Design the layer between a hand-worked controller and a smooth indoor desk, so that one hand can work it without the other holding it down. The controller weighs about 80 g. The hand pushes it sideways with about 0.2 N, up to 118 mm above the desk.

Its flat plastic underside is a 60 mm disc centred on the datum, with two lobes of 12.2 mm radius centred at (26.3, ±31), joined to the disc by hollow arcs of 10 mm radius. Two M2 threaded inserts, 3 mm across, at (10, ±24) must stay reachable for people who screw it to a bench. The layer shouldn't show from above. The yearly need is 100.

The push tips the controller with 0.2 x 118 = 24 N mm. Its weight over a lever of about 30 mm resists with much the same, so weight and plain rubber leave no margin. Micro-suction foam tape holds against lifting as well as sliding, and its own adhesive fixes it to the case.

The pad covers the whole underside, since hold grows with area. It has over 35 cm², which at an assumed 1 N per cm² is about 35 N of straight pull. That has to be tried on real desks, and dust will reduce it.

The edge stays 0.5 mm inside the case all round, so a slightly misplaced pad doesn't show. Two 5 mm holes leave the inserts open. The tape is 0.5 mm thick, and a laser cuts the outline without a tool, which suits 100 a year.

CAD program (build123d, mm):

```python
"""Master pad."""

from math import acos, atan2, cos, degrees, dist, radians, sin
from build123d import *

PAD_T, PAD_INSET, PAD_HOLE = 0.5, 0.5, 5
DISC_D = 60
LOBE, LOBE_R, LOBE_BLEND = (26.3, 31), 12.2, 10
MASTER_FIXING = (10, 24)  # two inserts underneath, to screw the master to a board


def polar(radius, angle, centre=(0, 0)):
    return (centre[0] + radius * cos(radians(angle)), centre[1] + radius * sin(radians(angle)))


def bearing(start, end):
    return degrees(atan2(end[1] - start[1], end[0] - start[0]))


def both_sides(point):
    return [(point[0], -point[1]), (point[0], point[1])]


def blend(first, second, radius):
    """The hollow arc that joins two circles of an outline running anticlockwise."""
    (a, ra), (b, rb) = first, second
    span = dist(a, b)
    turn = degrees(acos((span**2 + (ra + radius) ** 2 - (rb + radius) ** 2) / (2 * span * (ra + radius))))
    return polar(ra + radius, bearing(a, b) - turn, a), -radius


def arc_outline(circles):
    """A face bounded by arcs of circles that touch in turn; a hollow arc has a negative radius."""
    joints = [Vector(a) + (Vector(b) - Vector(a)) * (ra / (ra - rb)) for (a, ra), (b, rb) in zip(circles, circles[1:] + circles[:1])]
    with BuildSketch() as outline:
        with BuildLine():
            for k, (centre, radius) in enumerate(circles):
                start, end = (bearing(centre, tuple(joint)) for joint in (joints[k - 1], joints[k]))
                CenterArc(centre, abs(radius), start, (end - start) % 360 - (360 if radius < 0 else 0))
        make_face()
    return outline.sketch


DISC = ((0, 0), DISC_D / 2)
NEAR_LOBE, FAR_LOBE = ((centre, LOBE_R) for centre in both_sides(LOBE))
LOBED = [DISC, blend(DISC, NEAR_LOBE, LOBE_BLEND), NEAR_LOBE, blend(NEAR_LOBE, DISC, LOBE_BLEND), DISC, blend(DISC, FAR_LOBE, LOBE_BLEND), FAR_LOBE, blend(FAR_LOBE, DISC, LOBE_BLEND)]

with BuildPart() as pad:
    with BuildSketch():
        add(arc_outline([(centre, radius - PAD_INSET) for centre, radius in LOBED]))
        with Locations(*both_sides(MASTER_FIXING)):
            Circle(PAD_HOLE / 2, mode=Mode.SUBTRACT)
    extrude(amount=PAD_T)

result = pad.part
```
